At the heart of a laser welding head a beam from the rear meets a slanted mirror and turns down to the weld, while a camera looks down through the mirror from above. The crossing of the two axes is the datum. The focus tube's shoulder sits 33 mm below it, the camera tube's 25 mm above and the collimator's 29 mm behind; each has an M36 × 1.5 male thread 8 mm long. The mirror's carrier slides in from the front: 31.97 mm across, back to 12 mm behind the datum, with a 46 mm flange that seats 21 mm in front. It must always return to the same angle. A lid 58 mm square and 4 mm thick covers the front: it bears on the carrier's flange, and the same four M3 screws hold both. The beam is 22.6 mm wide, and dust must stay out. A thousand heads a year.

What matters is that three tubes and a mirror share two axes square to each other. I mill the body from one block of 6061 aluminium, 54 × 58 × 58 mm, so the bores are cut true to each other. A casting would need all the same cuts. Anodising protects it.

The three M36 threads are 10 mm deep, so that each tube's shoulder, not its thread, sets its place. The vertical bore is 28 mm, which passes the 22.6 mm beam with room to spare.

The carrier slides in a 32 mm H7 bore, and its flange lies in a recess 46.4 mm across and 4 mm deep. A 3 mm dowel 19.5 mm off the axis fixes its angle, and four M3 threads hold it. The recess leaves only 1.8 mm of wall at the block's top edge. That edge carries next to no load. Four more M3 threads on top lock the camera tube.

The model, in FreeCAD:

```python
"""Head block. The datum, where the two axes cross, is at x = 0, y = 0, z = 56; +X is the front and +Z is up."""

import math
import FreeCAD as App
import Part
from FreeCAD import Vector

LEAD_IN = 0.5
WAY = {"+X": Vector(1, 0, 0), "-X": Vector(-1, 0, 0), "+Z": Vector(0, 0, 1), "-Z": Vector(0, 0, -1)}


def corners(u, v, about=(0, 0)):
    return [(about[0] + a * u, about[1] + b * v) for a, b in ((1, 1), (-1, 1), (-1, -1), (1, -1))]


def recess(side, at, d, depth):
    return Part.makeCylinder(d / 2, depth, at, -WAY[side])


def seat(side, at, d, depth):
    """An H7 bore with a lead-in."""
    bore = Part.makeCylinder(d / 2, depth, at, -WAY[side])
    return bore.fuse(Part.makeCone(d / 2 + LEAD_IN, d / 2, LEAD_IN, at, -WAY[side]))


def stepped(side, at, d, depth, drill, drilled):
    """A hole with the deeper drilling that starts it."""
    way = WAY[side]
    tool = Part.makeCylinder(d / 2, depth + 1, at + way, -way)
    tool = tool.fuse(Part.makeCylinder(drill / 2, drilled, at, -way))
    if drill <= 25:
        tool = tool.fuse(Part.makeCone(drill / 2, 0, DRILL_POINT * drill, at - way * drilled, -way))
    return tool.removeSplitter()


def reamed(side, at, d, depth):
    return stepped(side, at, d, depth, d - 0.2, depth + 1)


def tapped(side, at, d, depth, pitch=0.5):
    return stepped(side, at, d, depth, d - pitch, depth + 2.5 * pitch)


DRILL_POINT = math.tan(math.radians(90 - 140 / 2)) / 2  # length of a drill's point, in diameters

BLOCK_HALF = 29
BLOCK_Z = 52
LID_T = 4
PORT = 36
PORT_PITCH = 1.5
PORT_L = 8
BEAM_BORE = 32
BLOCK_UNDER, BLOCK_TOP, LID_X = BLOCK_Z - BLOCK_HALF, BLOCK_Z + BLOCK_HALF, BLOCK_HALF - LID_T
BEAM_Z = BLOCK_Z + 4
HOLDER_FLANGE = 46
HOLDER_SEAT = LID_X - 4
HOLDER_PIN, EYEPIECE_SCREWS = (19.5, 0), corners(18.5, 18.5)
LID_SCREWS = corners(14, 14, (0, BEAM_Z))

block = Part.makeBox(LID_X + BLOCK_HALF, 2 * BLOCK_HALF, BLOCK_TOP - BLOCK_UNDER, Vector(-BLOCK_HALF, -BLOCK_HALF, BLOCK_UNDER))
block = block.makeFillet(1.5, [e for e in block.Edges if e.BoundBox.ZLength > 1])

cuts = [recess("+Z", Vector(0, 0, BLOCK_TOP), BEAM_BORE - 4, 2 * BLOCK_HALF + 0.5),
        tapped("+Z", Vector(0, 0, BLOCK_TOP), PORT, PORT_L + 2, PORT_PITCH)]
cuts += [tapped("+Z", Vector(x, y, BLOCK_TOP), 3, 5) for x, y in EYEPIECE_SCREWS]
cuts += [tapped("-Z", Vector(0, 0, BLOCK_UNDER), PORT, PORT_L + 2, PORT_PITCH),
         tapped("-X", Vector(-BLOCK_HALF, 0, BEAM_Z), PORT, PORT_L + 2, PORT_PITCH),
         recess("+X", Vector(LID_X, 0, BEAM_Z), HOLDER_FLANGE + 0.4, LID_X - HOLDER_SEAT),
         seat("+X", Vector(HOLDER_SEAT, 0, BEAM_Z), BEAM_BORE, HOLDER_SEAT + BEAM_BORE / 2 + 1)]
cuts += [tapped("+X", Vector(HOLDER_SEAT, y, z), 3, 5) for y, z in LID_SCREWS]
cuts += [reamed("+X", Vector(HOLDER_SEAT, HOLDER_PIN[0], BEAM_Z + HOLDER_PIN[1]), 3, 5)]

for tool in cuts:
    block = block.cut(tool)

result = block.removeSplitter()
Part.show(result)
```
